Ten cables and air tubes, six of Ø4, three of Ø3.5 and one of Ø2.2, pass through a hollow reducer whose shaft spins at up to 4,270 rpm. They need a lining that stands still with the forearm.

Datum: the front face of the forearm's hub, positive forward. The hub has a bore 6 mm long, from 0 to −6, which will be cut to suit you. Behind it spins the reducer's bore, Ø19, and then a pulley's, Ø20, which ends at −94; the heads of its screws turn as far as −97. You are fixed to the hub only. The lines need as much bore as you can give, at least 16 mm, and must be tied to you at the front, within 10 mm of the hub. A driver opening of Ø48 is free there, but for twelve screw heads on the hub, 3 mm high, which leave Ø34.5 between them.

The forearm rolls ±180° and twists the lines, so every edge they touch must be smooth. Grease mist, indoors; 600 a year.

Every tenth of wall costs cable room, so I choose stainless steel with a 0.5 mm wall: Ø18 outside, Ø17 inside. It is turned from thick-walled tube, because the flange must be one piece with it, and polished so that no edge cuts the lines. Polishing alone only takes off the burr and would leave the edges of so thin a wall sharp, so they are rounded first: by 0.2 mm at both ends of the tube, and by 0.24 mm, half the wall, at the sides of the slot.

The gap to the spinning bore is only 0.5 mm. A hub bore 6 mm long with 0.1 mm of room for adhesive could let the sleeve tilt by 0.1 / 6 × 94 = 1.6 mm at its far end, and it would rub. A flange of Ø24, 2 mm thick, is therefore bonded flat on the hub and holds the sleeve square.

The tube reaches back to −100, 6 mm past the pulley and 3 mm past its screw heads, so the lines never meet a turning edge.

In front of the flange the tube goes on for 4 mm. A slot 12 mm wide across it leaves two tongues, and a tie goes round them and the bundle. On the bare lines it would not grip: it stops on the tongues' round sides, 2 × (√(8.76² − 6.24²) + 0.24) = 12.8 mm apart, and the lines fill only 108 of the 195 mm² or so inside it. So the bundle is wrapped with tape to Ø17 in front of the sleeve and drawn back between the tongues before the tie goes on. It then stands 8.5 − 6.4 = 2.1 mm proud of them on both open sides, and the tie presses on it. The tape is 15 mm wide and reaches from −5 to 10, so it also covers the flange's edge between the tongues, which stays square.

CAD program (CadQuery, mm):

```python
"""Cable sleeve. Flanged steel tube that keeps the harness off the spinning bore of reducer 4; a tie holds the harness between its two tongues."""

import math
import cadquery as cq

SLEEVE_D = 18
SLEEVE_BORE = 17
SLEEVE_L = 100
SLEEVE_HEAD = (2, 6)
SLEEVE_SLOT = 12  # between the tongues; the bundle is wrapped with tape to the bore's diameter there, or the tie can't grip it
SLEEVE_FLANGE = 24  # bonded flat on the forearm's hub, it holds the sleeve square
SLEEVE_EDGE = 0.2  # rounds both ends of the thin wall for the lines that twist on it


def level(z):
    return cq.Workplane("XY", origin=(0, 0, z))


def tube(bore, od, low, high):
    return level(low).circle(od / 2).circle(bore / 2).extrude(high - low)


TONGUE_BORE = SLEEVE_BORE + 0.04  # drawn a hair wider than the bore, so that the tongues' round sides don't end in a cusp on it
TONGUE_R, TONGUE_T = (TONGUE_BORE + SLEEVE_D) / 4, (SLEEVE_D - TONGUE_BORE) / 2  # the middle of their wall, and its thickness
TONGUE_HALF = math.acos((SLEEVE_SLOT + TONGUE_T) / (2 * TONGUE_R))  # half a tongue's angle, less its round side

c, s = math.cos(TONGUE_HALF), math.sin(TONGUE_HALF)
inner, outer = TONGUE_BORE / 2, SLEEVE_D / 2
tip_x, tip_y = TONGUE_R * c - TONGUE_T / 2 * s, TONGUE_R * s + TONGUE_T / 2 * c  # the middle of the round side

tongues = (
    level(SLEEVE_HEAD[0])
    .moveTo(outer * c, -outer * s)
    .threePointArc((outer, 0), (outer * c, outer * s))
    .threePointArc((tip_x, tip_y), (inner * c, inner * s))
    .threePointArc((inner, 0), (inner * c, -inner * s))
    .threePointArc((tip_x, -tip_y), (outer * c, -outer * s))
    .close()
    .extrude(SLEEVE_HEAD[1] - SLEEVE_HEAD[0])
    .faces(">Z")
    .edges()
    .fillet(SLEEVE_EDGE)
    .mirror("YZ", union=True)
)

sleeve = (
    tube(SLEEVE_BORE, SLEEVE_D, -SLEEVE_L, SLEEVE_HEAD[0])
    .faces("<Z")
    .edges()
    .fillet(SLEEVE_EDGE)
    .union(tube(SLEEVE_BORE, SLEEVE_FLANGE, 0, SLEEVE_HEAD[0]))
    .union(tongues)
)

result = sleeve
```
